- Six gears in a robot arm sit on keyed shafts. Something must hold each gear against its shaft's shoulder, under an M8 cap screw of class 12.9 in the shaft's end, set in thread lock.
- Shafts: 22, 30 and 35 mm, with their keys in seats that are closed at both ends. The largest keyway in a gear is 10 mm wide, and its floor lies 20.8 mm from the axis.
- Every shaft ends 1 mm below its gear's end face.
- The smallest gear has a root circle of 53.75 mm.
- Tightest room: 52 mm across, and 16 mm from the gear's face to the nearest wall, including the screw's 8 mm head.
- The gears are spur gears and give no steady thrust. They start, stop and reverse all day in grease.
- One part for all six places, 600 a year.

A plain turned disc covers all three shaft sizes if it is sized for the largest. The keyway over the 35 mm shaft reaches 20.8 mm from the axis in its middle and 21.4 mm at its corners, so a 44 mm disc still overlaps it by 0.6 mm. The keys need no stop, as their seats are closed. The disc stays inside the smallest gear's root circle and clears the 52 mm room by 4 mm a side.

Since each shaft stops 1 mm short, the disc presses on the gear and not on the shaft.

Thickness is 5 mm. With the screw's head that makes 13 mm, which leaves 3 mm in the tightest place. The hole is 9 mm, the normal clearance for M8.

C45 bar suits the disc, but only with a limit on the screw's torque. Over the 35 mm bore, which its chamfer opens to 36 mm, the disc folds across its middle at 35 x 5² / 4 x 305 MPa = 67 N m, and a pull of about 17 kN brings that. A 12.9 screw at full torque pulls some 28 kN. So the screws are tightened to 12 N m, which gives about 7 kN. That is ample for gears without steady thrust, and the thread lock keeps the screws from working loose.

One outer edge has a 1 mm chamfer, which goes to the screw's side. Against the gear it would leave the corners of the largest keyway open. At 600 a year the discs are parted off from bar in one run.

CAD program (FreeCAD, mm):

```python
"""End washer."""

import FreeCAD as App
import Part
from FreeCAD import Vector

LEAD = 1  # lead-in chamfer
CLEARANCE = {3: 3.4, 4: 4.5, 5: 5.5, 6: 6.6, 8: 9, 10: 11, 12: 13.5, 16: 17.5, 20: 22}  # ISO 273
WASHER_D, WASHER_THICK = 44, 5


def lead_in(r, z, dr, dz, size=LEAD):
    """The two corners of a chamfer at (r, z): first on the face, then on the round."""
    return [(r + dr * size, z), (r, z + dz * size)]


def lathed(profile):
    points = [Vector(r, 0, z) for r, z in profile]
    section = Part.Face(Part.makePolygon(points + points[:1]))
    return section.revolve(Vector(0, 0, 0), Vector(0, 0, 1), 360)


END_WASHER = [(CLEARANCE[8] / 2, WASHER_THICK), *lead_in(WASHER_D / 2, WASHER_THICK, -1, -1), (WASHER_D / 2, 0), (CLEARANCE[8] / 2, 0)]

result = lathed(END_WASHER)
Part.show(result)
```
